A floor cleaner's brush roller needs a shaft that carries its rubber sleeves. 60,000 a year are wanted.

Positions run along the axis from the roller's middle, positive to the left.
- Two rubber sleeves, 77.5 mm long with a 20.05 mm bore, are pushed on from both ends to meet at 0 and are glued.
- Right end: a 688 ball bearing (8 × 16 × 5 mm) sits inside, flush with the end at −80 mm. Its outer ring turns with the shaft.
- Left end: the drive is a socket 6.35 mm square. Its flared mouth starts at +81.4 mm and its bottom is at +89 mm. The shaft ends at +80 mm but for what enters it.
- The owner pushes the roller into the socket blind, after cleaning.
- 1,200 rpm; torque 0.04 N m, 0.2 N m in a jam; up to 20 N across the middle.
- Dust, hair and some damp.

The loads are small: 20 N at the middle of 160 mm gives 800 N mm, or little more than 1 MPa in a 20 mm tube. So the shaft can be plain ABS, which also takes glue well. What matters is an even wall, since a solid 20 mm bar would sink and warp in the mould.

A long slide cores it from the right. The bore starts at 14.6 mm and narrows by 0.52° a side, so the wall grows from 2.7 to about 4 mm. At its mouth is the bearing's seat, 5 mm deep, with sixteen flats 15.91 mm apart. They crush a little and grip the ring without a tight tolerance on a full bore.

On the left a square of 6.1 mm stands out by 7.4 mm. Its tip is chamfered by 0.9 mm, so it finds the socket blind. At 0.2 N m its shear is about 5 MPa. A small hole cores the square too.

The model, in CadQuery:

```python
"""Roller core."""

import math

import cadquery as cq

DRAFT = 0.6
LEAD_IN = 0.4
SEAT_688 = 15.91
SEAT_FLATS = 16
ROLLER_HALF = 80
CORE_D = 20
SQUARE = 6
SQUARE_L = 7.4


def drafted_disc(d, z0, z1, draft=DRAFT):
    """A round body from z0 up to z1. It has its diameter at z0, and narrows by the draft."""
    height = z1 - z0
    top_radius = d / 2 - height * math.tan(math.radians(draft))
    return cq.Workplane(obj=cq.Solid.makeCone(d / 2, top_radius, height, cq.Vector(0, 0, z0)))


def roller_bore():
    # The lead-in cone runs on into the seat, past the flats.
    mouth = drafted_disc(SEAT_688 + 2 * LEAD_IN, -ROLLER_HALF, 2 * LEAD_IN - ROLLER_HALF, 45)
    seat = (
        cq.Workplane("XY", origin=(0, 0, -ROLLER_HALF))
        .polygon(SEAT_FLATS, SEAT_688 / math.cos(math.pi / SEAT_FLATS))
        .extrude(5)
    )
    bore = drafted_disc(14.6, 5 - ROLLER_HALF, ROLLER_HALF - 2.5, 0.52)
    return seat.union(mouth).union(bore)


square = (
    cq.Workplane("XY", origin=(0, 0, ROLLER_HALF))
    .rect(SQUARE + 0.1, SQUARE + 0.1)
    .extrude(SQUARE_L, taper=DRAFT)
    .faces(">Z")
    .edges()
    .chamfer(0.9)
)

core = (
    cq.Workplane("XY")
    .circle(CORE_D / 2)
    .extrude(ROLLER_HALF, both=True)
    .edges("%CIRCLE and (<Z or >Z)")
    .chamfer(0.5)
    .union(square)
    .cut(roller_bore())
    .cut(drafted_disc(2.6, ROLLER_HALF - 3, ROLLER_HALF + SQUARE_L, -DRAFT))
)

result = core
```
